A solenoid's armature has to push a small valve spool through the fixed pole. Design the link between them.

Take the face between solenoid and valve as zero, positive toward the solenoid. At rest the spool's end is at −1.5 mm, and the armature's front at 16.4 mm with a 3.50 mm hole, 3.5 mm deep, from which a 3.3 mm drilling runs on 1 mm deeper. Between them the link passes a 4 mm hole in the pole and a loose washer with a 3.7 mm hole.

It travels with the armature, 3.1 mm toward the spool, and must not touch the spool at rest. The push is 50 N at most, in oil. Magnetic flux must not use it as a bridge between pole and armature. 3,000 a year.

A plain pin does this, turned from stainless steel 303 so that it doesn't carry the flux past the working gap.

It measures 3.514 mm in diameter. That presses into the armature's hole with 0.014 mm of interference, yet slides freely through washer and pole. At 50 N the stress is only 50 / 9.7 = 5 MPa, so the fits decide the diameter, not strength.

The length is 21.3 mm: from the inner end of the 3.5 mm seat, at 19.9 mm, to −1.4 mm. That leaves 0.1 mm before the spool, so the pin doesn't disturb it at rest, and 3 mm of the armature's travel reaches the spool. The seat doesn't stop the pin at that depth: its chamfered end, 2.9 mm across, enters the 3.3 mm drilling and could go 0.2 mm too far, which the spool's travel would lose. So press the pin in against a gauge, until 17.8 mm stands out of the armature's front.

Chamfers of 0.3 mm on both ends lead the pin into its hole.

The part in CadQuery (millimetres):

```python
"""Push pin. Z = 0 is its spool end, at -1.4 mm from the face between solenoid and valve; Z points toward the armature."""

import cadquery as cq

PILOT_L = 62
P_STROKE = 3
P_SPOOL_L = 59
POLE_FACE = 13
SHIM = (6.5, 3.7, 0.3)
PUSH_TIGHT = 0.014
PUSH_D = 3.5
PUSH_IN = 3.5
PUSH_PLAY = 0.1
PULL = P_STROKE + PUSH_PLAY
ARMATURE_AT, PUSH_AT = POLE_FACE + PULL + SHIM[2], (P_SPOOL_L - PILOT_L) / 2 + PUSH_PLAY
PUSH_L = ARMATURE_AT + PUSH_IN - PUSH_AT
d = PUSH_D + PUSH_TIGHT
long = PUSH_L
edge = 0.3

result = (
    cq.Workplane("XY")
    .circle(d / 2)
    .extrude(long)
    .edges("%CIRCLE")
    .chamfer(edge)
)
```
